When a gripper opens, its piston runs up against a brass plate at the end of the cylinder. Something must soften that stop.

- It travels with the piston, on a 24.6 mm disc, round a 9.95 mm rod. It must stay there without extra parts.
- The disc should stop 3 mm below the plate.
- The plate is 20 mm across with a 13 mm hole, chamfered to 13.6 mm.
- The bore is 25 mm. Air enters through its wall 1.7 mm below the plate and must get round the part.
- It must let go of the plate at once when the piston reverses.
- Push 344 N, 60 times a minute, from -10 to 60 °C, with grease present.
- Yearly need: 6,000.

A stop that is hit once a second and sits in grease suits polyurethane, injection moulded as a plain ring 3 mm thick.

The 9.7 mm hole is 0.25 mm smaller than the rod, so the ring grips it and needs no fastener. Both mouths of the hole are chamfered to start it on the rod.

The outside is 19 mm, with 2° of draft for the mould. That leaves 3 mm all round for the air, and the ring still covers the plate well outside its hole.

Two crossed grooves, 2 mm wide and 0.6 mm deep, vent the upper face; without them a flat soft face could cling to the plate. About 111 mm² of contact remains, so 344 N presses it with 3.1 MPa.

CAD program (FreeCAD, mm):

```python
"""Bumper."""

import math

import FreeCAD as App
import Part
from FreeCAD import Vector

LEAD = 0.4  # lead-in chamfers
BORE = 25
BUMPER_D, BUMPER_ID, BUMPER_T, BUMPER_VENT_W, BUMPER_VENT_DEEP, BUMPER_DRAFT = 19, 9.7, 3, 2, 0.6, 2


def through_hole(d, length, mouth_d):
    """A hole down from the origin, countersunk at both ends."""
    sink = (mouth_d - d) / 2
    hole = Part.makeCylinder(d / 2, length, Vector(0, 0, -length))
    top = Part.makeCone(d / 2, mouth_d / 2, sink, Vector(0, 0, -sink))
    bottom = Part.makeCone(mouth_d / 2, d / 2, sink, Vector(0, 0, -length))
    return hole.multiFuse([top, bottom]).removeSplitter()


top_r = BUMPER_D / 2 - BUMPER_T * math.tan(math.radians(BUMPER_DRAFT))
bumper = Part.makeCone(BUMPER_D / 2, top_r, BUMPER_T)
hole = through_hole(BUMPER_ID, BUMPER_T, BUMPER_ID + 2 * LEAD)
bumper = bumper.cut(hole.translated(Vector(0, 0, BUMPER_T)))

# vents, so that it doesn't stick to the seal plate
vent = Part.makeBox(BORE, BUMPER_VENT_W, BUMPER_VENT_DEEP,
                    Vector(-BORE / 2, -BUMPER_VENT_W / 2, BUMPER_T - BUMPER_VENT_DEEP))
for angle in (0, 90):
    bumper = bumper.cut(vent.rotated(Vector(0, 0, 0), Vector(0, 0, 1), angle))

result = bumper.removeSplitter()
Part.show(result)
```
